- Straight side of a propeller guard; one on each of the four sides.
- Datum: middle of the wall, x along it, z up.
- Held between two 3 mm rims whose inner faces are at z = ±38. Each has round-ended slots at x = ±24 and ±143, 2.2 mm wide and straight for 14.2 mm.
- Struts close the ends at x = ±177.
- Propellers of 330 mm turn on axes at x = ±180; their tips pass 5 mm from the inner face.
- No opening beside a blade wider than 10 mm, yet air should pass.
- On one side a pilot camera 22 mm square looks out through the middle. Its holder, 28 mm wide, stands 3 mm behind the wall.
- A hand laid on the wall presses with about 10 N.
- Made 160 times a year, and often replaced after a knock.

A replaceable fence should be cheap and flat: 2 mm phenolic laminate, routed in one set-up. Four tabs along each long edge drop into the rims' slots, so the wall needs no screws of its own. Small round reliefs beside the tabs let the edges seat fully.

Eleven upright slots on each side, 64 mm high and at 11 mm pitch, let air through. The inner six are 7.5 mm wide, with bars of 3.5 mm between them; they stop a finger, but not its tip. Above and below, strips of 5.9 mm remain. If a hand presses with 10 N midway between tabs, each strip sees about 38 MPa as a simple beam.

Near the ends such slots would be too wide. ISO 13857 asks for 20 mm between a slot of 7.5 mm and the danger, but at the outermost slot the blades pass 8 mm behind the wall's outer face. The outer five slots on each side, from x = ±116 to ±160, are therefore 4 mm wide, for which 2 mm is enough; the bars between them are 7 mm wide. The blades stay 21 mm from the nearest of the wider slots.

On the camera's side the middle has a window 43 mm wide. It is wider than a finger, and the nearest blade tip is 67 mm away there, which a finger 80 mm long can reach. The camera's holder narrows it to gaps of about 7 mm, but on the other three sides it would stand open. There five more slots of 7.5 x 64 mm, at x = 0, ±11 and ±22, take the window's place. That makes two kinds of spare; both fit every side, so the one with the window must be kept for the camera's.

The model, in FreeCAD, draws the wall for the three sides without a camera; with CAMERA_SIDE = True it draws the one with the window:

```python
"""Wall, drawn flat: x runs along it, y is the brief's z, and its outer face lies on z = 0."""

import math
import FreeCAD as App
import Part
from FreeCAD import Vector

PLATE = 3
BODY_IN = 35  # from the middle to the inner face of the drone's body plates; the rims lie on their outer faces
RIM_IN = BODY_IN + PLATE
RIM_OUT = RIM_IN + PLATE
PLAY = 0.1  # between a long edge and its rim; the tabs stop as far short of the rim's outer face
RELIEF = 1.1  # radius of the reliefs beside the tabs
WALL_T = 2
WALL_HALF = 175
WALL_TABS, TAB_W = (-143, -24, 24, 143), 14
SLOT_W, SLOT_H = 7.5, 64
SLOT_FIRST, SLOT_PITCH, SLOT_COUNT = 50, 11, 11
NARROW_W, NARROW_COUNT = 4, 5  # the outer slots on each side, close to the blades
CAMERA_SIDE = False  # True for the one wall in front of the pilot camera, which has the window
MIDDLE_SLOTS = (-22, -11, 0, 11, 22)  # in the window's place on the other three walls
WINDOW = (43, 56, 13)  # width, height, corner radius
WINDOW_NOTCH = (13, 70)


def outline(points):
    """A face inside straight lines through (x, y) or (x, y, radius of that corner)."""
    corners = []
    for before, here, after in zip(points[-1:] + points[:-1], points, points[1:] + points[:1]):
        p, r = Vector(*here[:2]), here[2] if len(here) > 2 else 0
        a, b = (Vector(*before[:2]) - p).normalize(), (Vector(*after[:2]) - p).normalize()
        half = a.getAngle(b) / 2
        reach = r / math.tan(half)
        corners.append((p + a * reach, p + (a + b).normalize() * (r / math.sin(half) - r) if r else None, p + b * reach))
    edges = []
    for (start, middle, end), following in zip(corners, corners[1:] + corners[:1]):
        if middle is not None:
            edges.append(Part.Arc(start, middle, end).toShape())
        if (following[0] - end).Length > 1e-6:
            edges.append(Part.LineSegment(end, following[0]).toShape())
    return Part.Face(Part.Wire(edges))


def mirrored_y(points):
    return points + [(p[0], -p[1], *p[2:]) for p in reversed(points)]


def mirrored_x(points):
    return points + [(-p[0], *p[1:]) for p in reversed(points)]


def slot(x, width):
    """An upright slot with round ends, centred on (x, 0)."""
    r = width / 2
    y = SLOT_H / 2 - r
    edges = [
        Part.Arc(Vector(x + r, y), Vector(x, y + r), Vector(x - r, y)).toShape(),
        Part.LineSegment(Vector(x - r, y), Vector(x - r, -y)).toShape(),
        Part.Arc(Vector(x - r, -y), Vector(x, -y - r), Vector(x + r, -y)).toShape(),
        Part.LineSegment(Vector(x + r, -y), Vector(x + r, y)).toShape(),
    ]
    return Part.Face(Part.Wire(edges)).extrude(Vector(0, 0, WALL_T))


height = RIM_IN - PLAY
up_z = Vector(0, 0, 1)

wall = outline(mirrored_x(mirrored_y([(WALL_HALF, height, 1)]))).extrude(up_z * WALL_T)
tab = outline(mirrored_x(mirrored_y([(TAB_W / 2, RIM_OUT - PLAY, 0.8)]))).extrude(up_z * WALL_T)
wall = wall.fuse([tab.translated(Vector(x, 0, 0)) for x in WALL_TABS]).removeSplitter()

cuts = []
for x in WALL_TABS:
    for side in (1, -1):
        for up in (1, -1):
            centre = Vector(x + side * (TAB_W / 2 + 0.7), up * (height + 0.7), 0)
            relief = Part.makeCylinder(RELIEF, WALL_T, centre)
            # the cylinder's seam faces away from the tab
            relief.rotate(centre, up_z, 0 if side > 0 else 180)
            cuts.append(relief)
for k in range(SLOT_COUNT):
    for side in (1, -1):
        cuts.append(slot(side * (SLOT_FIRST + k * SLOT_PITCH), SLOT_W if k < SLOT_COUNT - NARROW_COUNT else NARROW_W))
if CAMERA_SIDE:
    w, h, r = WINDOW[0] / 2, WINDOW[1] / 2, WINDOW[2]
    neck, top = WINDOW_NOTCH[0] / 2, WINDOW_NOTCH[1] / 2
    window = outline(mirrored_x(mirrored_y([(neck - 1, top, 2), (neck + 0.5, h, 4), (w, h - 5, r)])))
    cuts.append(window.extrude(up_z * WALL_T))
else:
    cuts.extend(slot(x, SLOT_W) for x in MIDDLE_SLOTS)

result = wall.cut(cuts)
Part.show(result)
```
